You are to design the outer shell of one fork of a stacker for 1,500 kg. Lengths run from the carriage's face, heights down from the load surface, widths from the fork's own middle.

- It shares 7.4 kN, centred at 600 and at times at 649, with two inner steel webs 15 thick. Their outer faces are at ±85, and carry side plates 6 thick from the carriage to 241.
- Up to length 215 the webs' tops are 5 down; from 239 on they are 14 down, and their undersides 55.
- An upright block, 35 long and 140 wide, is welded on top at the carriage.
- Lowered, it covers a fixed leg 124 wide, whose wheels reach to 10 below the load surface, and to 7 when they rock in their pairs on an uneven floor. The floor is at 90.
- The pallet's opening allows ±130.
- A separate nose piece is welded on at 1,046.
- Wooden pallets slide over it daily. 200 a year.

The shell has to wrap a leg and two webs in very little height, so it is a channel folded from one 6 mm S355 blank. That leaves 4 above the wheels, and only 1 when they rock. Laser and press brake suit the volume.

From 245 to 1,046 it is 182 wide and 55 deep, with flanks lying against the webs. The bends have an inner radius of 8, which the webs' lowered tops clear. Skin and webs together have a section modulus of about 27,800 mm³. At the start of the flanks the stress is 7,360 x (649 - 245) / 27,800 = 107 MPa. That needs a butt weld from the flanks to the side plates, across the gap of 4 and with the webs behind it.

Toward the carriage only the top plate continues. There it is 140 wide, fitting between the webs and under the upright block, with a waist of 100 ahead of that. The top has a window from 584 to 745, and one flank has five 4 mm holes.

The part in CadQuery (millimetres):

```python
"""Fork."""

import cadquery as cq

FORK_W = 182
FORK_H = 55
FORK_T = 6
FORK_R = 8
FLANK_START = 245
TIP_START = 1046
FLANK_HOLES, FLANK_HOLE_Z = [273 + 183 * k for k in range(5)], -44  # in the inner flank
SPINE_T = 15
HEEL_L = 70
BETWEEN_SPINES = FORK_W / 2 - FORK_T - SPINE_T


def mirror_v(half):
    """A whole outline from the half whose second coordinate is positive."""
    return half + [(x, -y) for x, y in reversed(half)]


def corners(x0, x1):
    """Selects the edges whose centres lie between x0 and x1."""
    return cq.selectors.BoxSelector((x0 - 1, -FORK_W, -FORK_H), (x1 + 1, FORK_W, 1))


w = FORK_W / 2
flat = w - FORK_T - FORK_R
length = TIP_START - FLANK_START

inside = (
    cq.Workplane("XY", origin=(FLANK_START, 0, -FORK_H))
    .box(length, FORK_W - 2 * FORK_T, FORK_H - FORK_T, centered=(False, True, False))
    .edges("|X and >Z")
    .fillet(FORK_R)
)
channel = (
    cq.Workplane("XY", origin=(FLANK_START, 0, -FORK_H))
    .box(length, FORK_W, FORK_H, centered=(False, True, False))
    .edges("|X and >Z")
    .fillet(FORK_R + FORK_T)
    .cut(inside)
)

heel = (
    cq.Workplane("XY")
    .polyline(mirror_v([
        (0, BETWEEN_SPINES),
        (HEEL_L, BETWEEN_SPINES),
        (HEEL_L + 36, 50),
        (130, 50),
        (FLANK_START - 14, 68),
        (FLANK_START - 6, flat),
        (FLANK_START, flat),
    ]))
    .close()
    .extrude(-FORK_T)
)
heel = heel.edges("|Z").edges(corners(HEEL_L + 36, HEEL_L + 36)).fillet(20)
heel = heel.edges("|Z").edges(corners(130, 130)).fillet(60)
heel = heel.edges("|Z").edges(corners(FLANK_START - 14, FLANK_START - 14)).fillet(8)

window = (
    cq.Workplane("XY")
    .polyline(mirror_v([(584, 46), (610, 57), (712, 57), (745, 47)]))
    .close()
    .extrude(-FORK_T)
)
window = window.edges("|Z").edges(corners(610, 712)).fillet(20)
window = window.edges("|Z").edges("<X or >X").fillet(8)

blade = channel.union(heel).cut(window)
blade = (
    blade.edges("|Y")
    .edges(cq.selectors.BoxSelector(
        (FLANK_START - 1, -FORK_W, -FORK_H - 1), (FLANK_START + 1, FORK_W, 1 - FORK_H)
    ))
    .fillet(4)
)

holes = (
    cq.Workplane("XZ", origin=(0, w, 0))
    .pushPoints([(x, FLANK_HOLE_Z) for x in FLANK_HOLES])
    .circle(4 / 2)
    .extrude(FORK_T)
)

result = blade.cut(holes)
```
